The operator of a vacuum tank trims the vacuum by letting in a little room air. Design the screw that does it by hand: shut when home, fine over the first two turns, fully venting by the third, and staying where it is left. It must screw right out for cleaning.

The valve body is given. Depths from its end face: a smooth bore of 12.4 mm down to 7.5, then M10 x 1 down to 18.7, drilled 9 mm to 20.5. There a 118 degree cone narrows to a 4.0 mm hole, reached at 22.0, which leads to the pump. The body has no air inlet of its own. An O-ring of 9.5 mm bore and 1.5 mm cord is at hand.

500 a year; methanol, acetonitrile and hexane vapour.

With the smooth bore closed by the O-ring, air has to come through the screw. A 3.5 mm hole runs in from the knob and meets a 2.5 mm cross hole in the nose.

The nose is 6.5 mm, and its cone shuts on the body's seat while the knob is still 1 mm off the end face. In front of it a needle tapers at 20 degrees from 3.9 to 3.2 mm over 2 mm. Each 1 mm turn opens about π x 3.8 x tan 10° = 2.1 mm². After two turns the needle leaves the hole, and the third vents.

The O-ring sits in a groove 9.9 mm across. In the 12.4 bore it is squeezed 17% and drags for the first four turns, which holds the setting.

The screw is turned from PP rod, with cone and thread in one chucking so that they run true. The knob is 20 mm across eight milled flats.

The part in build123d (millimetres):

```python
"""Bleed screw. z = 0 is the knob's underside, 1 mm outside the body's end face when shut; z rises toward the needle, into the body."""

from math import radians, tan
from build123d import *

M8, M10, M12, R1_8, R1_4 = (8, 1.25), (10, 1), (12, 1.5), (9.73, 0.907), (13.16, 1.337)
TAP_DRILL = {M8: 6.8, M10: 9, M12: 10.5, R1_8: 8.8, R1_4: 11.8}
RELIEF_W = 2.5
DRILL_ANGLE = 118
RUN_L = 28
BLEED_DRILL = 20.5
SEAT_D = 4
SEAT_SLOPE = 2 * tan(radians(DRILL_ANGLE / 2))
SEAT_X = RUN_L - BLEED_DRILL - (TAP_DRILL[M10] - SEAT_D) / SEAT_SLOPE
KNOB_D, KNOB_AF, KNOB_T, KNOB_EDGE, KNOB_GAP = 21, 20, 8, 1, 1
DISH_D, DISH_DEPTH = 12, 2
SHANK_D, SHANK_L = 12.2, 8
BLEED_GROOVE_D = 9.9
BLEED_GROOVE_W = 2
BLEED_LAND = 5
BLEED_THREAD, NOSE_D = 18, 6.5  # the nose's shoulder shuts on the seat's cone
NEEDLE_D = 3.9
NEEDLE_ANGLE = 20
NEEDLE_L = 2
VENT_D, VENT_DEPTH, CROSS_D, CROSS_Z = 3.5, 27.5, 2.5, 19.5
NOSE_END, NEEDLE_Z = (KNOB_GAP + RUN_L - SEAT_X - (d - SEAT_D) / SEAT_SLOPE for d in (NOSE_D, NEEDLE_D))
NEEDLE_TIP_D, BLEED_L = NEEDLE_D - 2 * NEEDLE_L * tan(radians(NEEDLE_ANGLE / 2)), NEEDLE_Z + NEEDLE_L
DOWN = (Align.CENTER, Align.CENTER, Align.MAX)


def revolved(outline):
    """A round feature about z, from an outline of (diameter, z) points."""
    with BuildPart() as feature:
        with BuildSketch(Plane.XZ):
            Polygon((0, outline[0][1]), *[(d / 2, z) for d, z in outline], (0, outline[-1][1]), align=None)
        revolve(axis=Axis.Z)
    return feature.part


def root(size):
    """The diameter of a thread's relief and of its chamfered start."""
    return round(size[0] - 1.4 * size[1], 1)


def stud(size, end, shoulder=0):
    """Outline of a turned thread that stands on a shoulder, with relief and chamfer."""
    d, under, start = size[0], root(size), shoulder + RELIEF_W
    return [(under, shoulder), (under, start), (d, start), (d, end - (d - under) / 2), (under, end)]


def point(d, angle=DRILL_ANGLE):
    """The length of a drill's point."""
    return d / 2 / tan(radians(angle / 2))


def drilled(d, depth, angle=DRILL_ANGLE):
    """Outline of a blind hole down from z = 0."""
    return [(d, 0), (d, -depth), (0, -depth - point(d, angle))]


with BuildPart() as screw:
    Cylinder(KNOB_D / 2, KNOB_T, align=DOWN)
    chamfer(screw.edges().filter_by(GeomType.CIRCLE), KNOB_EDGE)
    with BuildSketch():
        RegularPolygon(KNOB_AF / 2, 8, major_radius=False, rotation=22.5)
    extrude(amount=-KNOB_T, mode=Mode.INTERSECT)
    groove_end = BLEED_LAND + BLEED_GROOVE_W
    add(revolved([(SHANK_D, 0), (SHANK_D, BLEED_LAND), (BLEED_GROOVE_D, BLEED_LAND), (BLEED_GROOVE_D, groove_end), (SHANK_D, groove_end),
                  (SHANK_D, SHANK_L), *stud(M10, BLEED_THREAD, SHANK_L), (NOSE_D, BLEED_THREAD), (NOSE_D, NOSE_END),
                  (NEEDLE_D, NEEDLE_Z), (NEEDLE_TIP_D, BLEED_L)]))
    with Locations(screw.faces().sort_by(Axis.Z)[0]):
        Hole(DISH_D / 2, DISH_DEPTH)
        add(revolved(drilled(VENT_D, VENT_DEPTH)), mode=Mode.SUBTRACT)
    with Locations(Plane.YZ), Locations((0, CROSS_Z)):
        Hole(CROSS_D / 2)

result = screw.part
```
